Design the holder for a small acrylic gas flowmeter on the left end of a control cabinet. The meter is 26 mm wide and 134 mm high. It faces the front, and its centreline stands 17 mm out from the cabinet's end face. Two M10 × 1 threaded ports leave its back, 54 mm above and below its middle. Each takes a panel nut 14 mm across flats, and a hose tail that reaches 24 mm behind the meter's back.

The cabinet wall offers two M4 threads, 25 mm above and below the same middle and 18 mm behind the meter's back. Someone tugging a hose may pull with 30 N. Indoor air; 40 a year.

The meter faces forward while its fixing wall faces sideways, so one right-angle bend does the job. I use 1.52 mm DC01, laser-cut, folded and powder-coated.

The front leg is 30 mm wide and 134 mm high, so it ends flush with the meter's outer edge and backs its full height. Two 10.4 mm holes take the ports, whose own nuts clamp the meter. The holes sit 17 mm from the wall, which leaves the nuts' corners over 5 mm clear of the bend.

The other leg runs 28 mm back along the cabinet. Its two 4.5 mm holes lie between the hoses in height, so a screwdriver reaches them from the side.

A tug on one hose loads only the sheet near its port. At the tail's tip, 17 mm out from the wall and 24 mm behind the meter, 30 N has a lever of up to 29 mm about the bend, which makes 880 N mm. Spread at 45° from the port, that bends a strip about 30 mm wide to some 76 MPa, against a yield of at least 140 MPa for DC01. No rib or gusset is needed.

CAD program (OpenSCAD, mm):

```openscad
// Flowmeter bracket.

$fn = 96;

SKIN_T = 1.52;
BEND_R = 2;
CLEAR_4 = 4.5;
FURNACE_L = 900;

FLOWMETER_X = -467;
FLOWMETER_Y = -212;
FLOWMETER_Z = 105;
FLOWMETER_W = 26;
FLOWMETER_D = 30;
FLOWMETER_H = 134;
FLOWMETER_PORTS = [-54, 54];

FLOW_BRACKET_HOLES = [for (z = [-25, 25]) [FLOWMETER_Y + FLOWMETER_D + 18, FLOWMETER_Z + z]];

reach = -FURNACE_L / 2 - FLOWMETER_X;

function arc(centre, r, from, to, steps = 24) =
    [for (i = [0:steps])
        let (a = from + (to - from) * i / steps)
        centre + r * [cos(a), sin(a)]];

// The section of bent sheet, its outer corner at the origin: one leg along -x, one along +y.
module folded(across, up, t, radius = BEND_R) {
    centre = [-radius - t, radius + t];
    polygon(concat(
        [[-across, 0]],
        arc(centre, radius + t, -90, 0),
        [[0, up], [-t, up]],
        arc(centre, radius, 0, -90),
        [[-across, t]]
    ));
}

module circles(points, d) {
    for (p = points) translate(p) circle(d = d);
}

// Extrudes a sketch so far to either side of its plane, to cut it out.
module pierce(reach = 4) {
    linear_extrude(height = 2 * reach, center = true) children();
}

module bracket() {
    difference() {
        linear_extrude(height = FLOWMETER_H, center = true)
            folded(reach + FLOWMETER_W / 2, 28, SKIN_T);

        rotate([90, 0, 0])
            pierce() circles([for (z = FLOWMETER_PORTS) [-reach, z]], 10.4);

        rotate([90, 0, 90])
            pierce() circles([for (p = FLOW_BRACKET_HOLES)
                [p[0] - FLOWMETER_Y - FLOWMETER_D, p[1] - FLOWMETER_Z]], CLEAR_4);
    }
}

bracket();
```
